A chopper's rotor has two blades, one above the other. The upper one must fold over the lower for loading, then swing opposite it when driven. Design its hub. Heights are from the hub's lower stop; the blade points along +x.

- It turns on a 14 mm shaft, in a room 18 mm high.
- The shaft has a dog, 5 mm wide, from 6 to 10 mm radius, hanging from the upper stop down to 13.7 mm. Driving is anticlockwise seen from above, with the dog at −x. Folded, the dog is at +x.
- The blade is steel, 0.6 mm thick, underside at 9 mm. Its root spans x 9 to 22 and y −6 to 3.5, with two 2.5 mm holes at x 12.5 and 19, y −1.2.
- A jammed blade can take the full 840 N mm.
- Wet food, washing by hand, no crevices round the steel. 500,000 a year.

Screws or rivets would leave crevices, so the hub is moulded round the blade's root. The plastic runs through both holes and locks the steel in. PP with 30% glass is stiff enough and takes washing.

The arm is 4 mm thick, with 1.7 mm above and below the blade. It covers the root out to 22 mm and extends 1.5 mm past each side of it.

The hub is 20 mm across and 17.5 mm high, so it has 0.5 mm of end play. Its 14.3 mm bore turns freely on the shaft, and the length keeps the blade from tilting.

For the top 4.5 mm, everything beyond y −2.5 is cut away. The 5 mm dog runs in that space and meets the remaining half at either end, which gives exactly 180 degrees. At about 8.2 mm radius, 840 N mm becomes 102 N. It bears on about 3 × 3.8 mm, which is 9 MPa.

The model, in FreeCAD:

```python
"""Swivel carrier."""

from math import radians, tan
import FreeCAD as App
import Part
from FreeCAD import Vector

play, end_play, draft = 0.15, 0.5, 0.6  # running clearance a side; room along a stack of mouldings; least draft in degrees
shaft_d = 14
sleeve_d = 20
stack = (7.6, 16.5, 30, 48)  # guide, fixed carrier, swivel carrier, shoulder
dog_w = 5
dog_h = 4.5
blade_z, blade_t = (19, 39), 0.6
tang_x, tang_y, anchor_d, anchors = (9, 22), (-6, 3.5), 2.5, ((12.5, -1.2), (19, -1.2))
arm_t = 4


def make_tang():
    """The blade's tang, run out past the end of the arm, with its anchor holes."""
    (x0, x1), (y0, y1) = tang_x, tang_y
    holes = [Part.makeCylinder(anchor_d / 2, blade_t, Vector(x, y, 0)) for x, y in anchors]
    tang = Part.makeBox(x1 + 1.5 - x0, y1 - y0, blade_t, Vector(x0, y0, 0))
    corners = [
        e for e in tang.Edges
        if e.BoundBox.ZLength > blade_t / 2 and e.CenterOfMass.x < x0 + 0.01
    ]
    return tang.makeFillet(0.8, corners).cut(holes)


def sleeve(low, high):
    """A hub of the rotor's stack, drafted both ways from its widest outside and its narrowest bore."""
    outside, bore = sleeve_d / 2, shaft_d / 2 + play
    slope = tan(radians(draft))
    points = [
        Vector(bore - low * slope, 0, low),
        Vector(outside + low * slope, 0, low),
        Vector(outside, 0, 0),
        Vector(outside - high * slope, 0, high),
        Vector(bore + high * slope, 0, high),
        Vector(bore, 0, 0),
    ]
    profile = Part.Face(Part.makePolygon(points + points[:1]))
    return profile.revolve(Vector(0, 0, 0), Vector(0, 0, 1), 360)


def half_arm(height):
    """The arm from z = 0 up, its sides drafted and the corners of its free end rounded."""
    x0, x1 = 3, tang_x[1]
    y0, y1 = tang_y[0] - 1.5, tang_y[1] + 1.5
    r = 1
    inset = height * tan(radians(3))

    def prism(points, direction):
        return Part.Face(Part.makePolygon(points + points[:1])).extrude(direction)

    length = prism(
        [
            Vector(x0, y0, 0),
            Vector(x0, y1, 0),
            Vector(x0, y1 - inset, height),
            Vector(x0, y0 + inset, height),
        ],
        Vector(x1 - r - x0, 0, 0),
    )
    end = prism(
        [
            Vector(x1 - r, y0 + r, 0),
            Vector(x1, y0 + r, 0),
            Vector(x1 - inset, y0 + r, height),
            Vector(x1 - r, y0 + r, height),
        ],
        Vector(0, y1 - y0 - 2 * r, 0),
    )
    up = Vector(0, 0, 1)
    left = Part.makeCone(r, r - inset, height, Vector(x1 - r, y1 - r, 0), up, 90)
    right = Part.makeCone(r, r - inset, height, Vector(x1 - r, y0 + r, 0), up, 90)
    right.rotate(Vector(x1 - r, y0 + r, 0), up, -90)
    return length.multiFuse([end, left, right]).removeSplitter()


def carrier():
    """Hub and arm before the blade takes its room; the blade lies on z = 0."""
    low, high = (z - blade_z[1] for z in stack[2:4])
    upper = half_arm((arm_t + blade_t) / 2)
    lower = half_arm((arm_t - blade_t) / 2).mirror(Vector(0, 0, 0), Vector(0, 0, 1))
    body = (
        upper.fuse(lower)
        .cut(Part.makeCylinder(sleeve_d / 2 - 1, 2 * arm_t, Vector(0, 0, -arm_t)))
        .fuse(sleeve(low, high - end_play))
        .removeSplitter()
    )
    # the shaft's dog runs in this notch, so that one blade can be folded over the other
    notch = Part.makeBox(
        2 * sleeve_d, sleeve_d, dog_h, Vector(-sleeve_d, -dog_w / 2, high - dog_h - end_play)
    )
    return body.cut(notch)


result = carrier().cut(make_tang()).removeSplitter()
Part.show(result)
```
